- Closes the battery opening in the side of a robot's base and keeps the battery from sliding out. Users open it, so it needs a hold for the fingers.
- Datum: the base's outer side face (depth 0), the battery's centre line (y 0) and the floor (z 0).
- Opening: y -49 to 49, from the cover's lower edge at z 28 up to z 113, in a 3 mm wall. Corner radius 3.
- Threaded M3 points behind the wall at y -56 and 56, z 80, in round bays 12 mm across.
- Battery: 2.4 kg; its end face lies at depth 20. A foam pad 30 x 20 mm, 1.5 thick, is to be squeezed to 1 mm against it.
- The battery's plug stands out to depth 9, at y -29 to -13 and z 89 to 107.
- Load: 24 N from the battery if the robot lies on its side.
- Visible surface, indoors; 50 a year.

One feature does two jobs here. The finger grip is a pocket 28 x 18 mm and 16 deep, and its closed floor reaches in to depth 19. That leaves 1 mm to the battery, just what the squeezed foam needs, so no separate bracket keeps the pack from sliding out. The pocket is centred at z 66 and its walls end at z 78, below the plug.

The panel is 3 mm thick, flush with the cover, with a 0.3 mm gap at its sides and top. Two ears follow the round bays and take M3 screws, whose heads sink 1 mm and leave 2 mm of wall under them.

Fifty a year doesn't pay for a mould. PA12 printed in powder makes the deep pocket and the thin panel in one piece without draft, and it is painted to match the base.

CAD program (CadQuery, mm):

```python
"""Battery hatch. Flush in the base's side. The floor of its finger grip holds the battery in.
The base's outer face is at x = -150, and depth runs toward +x; the battery's centre line is at y = 9."""

import math
import cadquery as cq

CLEAR = {2.5: 2.9, 3: 3.4, 4: 4.5, 5: 5.5, 6: 6.6}  # ISO 273 clearance holes
HEAD_ROOM = {2.5: 5.2, 3: 6.2, 4: 8, 5: 9.5}  # counterbores
FOAM_GAP = 1


def about(size, middle=0):
    return (middle - size / 2, middle + size / 2)


BASE_W = 300
BASE_BOTTOM = 28
BASE_WALL = 3
BATTERY_SIZE = (158, 94, 80)
BATTERY_AT = (-51, 9)
HATCH_Y, HATCH_TOP, HATCH_EAR, BATTERY_PAD, HATCH_GRIP = about(BATTERY_SIZE[1] + 4, BATTERY_AT[1]), 113, 12, (30, 20), (BATTERY_AT[1], 66)
HATCH_SCREWS = [(y, 80) for y in about(BATTERY_SIZE[1] + 18, BATTERY_AT[1])]


def hatch_outline(gap, depth):
    """The hatch's plate, with an ear for each screw."""
    plate = (
        cq.Workplane("YZ", origin=(outside, BATTERY_AT[1], BASE_BOTTOM))
        .rect(HATCH_Y[1] - HATCH_Y[0] - 2 * gap, HATCH_TOP - gap - BASE_BOTTOM, centered=(True, False))
        .extrude(depth)
        .edges("|X and >Z")
        .fillet(3)
    )
    ear = HATCH_EAR - 2 * gap
    ears = (
        cq.Workplane("YZ", origin=(outside, BATTERY_AT[1], HATCH_SCREWS[0][1]))
        .slot2D(math.dist(*HATCH_SCREWS) + ear, ear)
        .extrude(depth)
    )
    return plate.union(ears)


def grip(wall, start, end, r):
    """A block around the finger grip; its edges along x have the radius r."""
    return (
        cq.Workplane("YZ", origin=(start, *HATCH_GRIP))
        .rect(*(size + 2 * wall for size in BATTERY_PAD))
        .extrude(end - start)
        .edges("|X")
        .fillet(r)
    )


outside, inside, battery = -BASE_W / 2, BASE_WALL - BASE_W / 2, BATTERY_AT[0] - BATTERY_SIZE[0] / 2 - FOAM_GAP

hatch = (
    hatch_outline(0.3, inside - outside)
    .union(grip(2, inside, battery, 4))
    .cut(grip(-1, outside, battery - BASE_WALL, 2))
)

# screw holes, from the outer face; sketch coordinates: (z, y)
result = (
    hatch.copyWorkplane(cq.Workplane("ZY", origin=(outside, 0, 0)))
    .pushPoints([(z, y) for y, z in HATCH_SCREWS])
    .cboreHole(CLEAR[3], HEAD_ROOM[3], 1)
)
```
